Two arms, left and right, join an autoclave's stainless lid to the handle in front of it; 800 a year. Datum: the lid's top face, at its centre. The lid is 412 mm in diameter, and each arm's inner face stands 184 mm from the middle.

Distances forward, then up:
- Handle bar, 19 mm thick: 325 and 47 mm. An M6 screw holds it from outside.
- Plastic trim, on the inner face: M4 screw at 304 and 47 mm.
- Cross bar, 20 × 5 mm, welded between the arms: centre 230 mm, top 63 mm.
- Insulating board, glued between them: front edge 211 mm, from 45 to 55 mm up.
- Lid switch, right side only: 220 mm forward, pressed 4.5 mm below the datum. The deck is 15 mm below it.

A lock guide fills the first 20 mm forward.

Allow 130 N at the handle in either direction, all on one arm. The lid reaches 134 °C; the handle must stay under 60 °C.

Everything the arm holds lies in one upright plane, so it is a flat plate on edge: 5 mm stainless steel 304, laser-cut. It is stiff in the direction of the pull and welds straight to the lid. The same piece serves left and right.

Its sole starts 32 mm forward, 12 mm clear of the lock guide, and rests on the lid for about 55 mm. At the lid's edge the plate is 39 mm high. With 130 N on one arm, 243 mm further out, it sees 6 × 130 × 243 / (5 × 39²) = 25 MPa.

From there it rises to a 30 mm long flat, level with the cross bar's top, and narrows to a rounded end of 18 mm at the handle.

Long and thin also suits the heat. At 74 K difference about 16 × 0.000195 × 74 / 0.243 = 1 W flows along it.

A foot, 20 mm long, reaches down to press the lid switch and stays 10.5 mm above the deck. The handle's hole is 6.6 mm; the trim's is tapped M4.

CAD program (OpenSCAD, mm):

```openscad
// Handle arm, in the autoclave's coordinates: forward is -Y, up is +Z.
// The brief's datum, the lid's top face at its centre, is at Y = 25, Z = 895. X = 0 is the middle of the plate's thickness.

$fn = 96;

DECK_T = 1.5;
DECK_Z = 880;
VY = 25;
RIM_T = 22;
LAND_H = 23.5;
BREAK_T = 2;
RIM_Z = DECK_Z - DECK_T - BREAK_T - RIM_T;
LID_T = 14;
LID_Z = RIM_Z + LAND_H + 3;
LID_TOP = LID_Z + LID_T;
COVER_T = 3;
HANDLE_Y = -300;
HANDLE_Z = 942;
WELL_Z = 961;
KEYPAD_Y = -205;
SWITCH_OUT = 10.5;  // a plunger, pressed half way, stands so far before its panel
SWITCH_Y = -195;
INSERT_SCREW_Y = HANDLE_Y + 21;
ARM_T = 5;

foot = DECK_Z + SWITCH_OUT;
top = WELL_Z - COVER_T;

module profile() {
    difference() {
        union() {
            polygon([
                [VY - 32, LID_TOP],
                [VY - 32, LID_TOP + 30],
                [KEYPAD_Y + 15, top],
                [KEYPAD_Y - 15, top],
                [HANDLE_Y, HANDLE_Z + 9],
                [HANDLE_Y, HANDLE_Z - 9],
                [SWITCH_Y - 25, LID_TOP + 20],
                [SWITCH_Y - 10, foot],  // the foot works the lid switch
                [SWITCH_Y + 10, foot],
                [SWITCH_Y + 20, LID_TOP]
            ]);
            translate([HANDLE_Y, HANDLE_Z]) circle(9);
        }
        translate([HANDLE_Y, HANDLE_Z]) circle(3.3);
        translate([INSERT_SCREW_Y, HANDLE_Z]) circle(2);
    }
}

rotate([90, 0, 90])
    linear_extrude(ARM_T, center = true)
        profile();
```
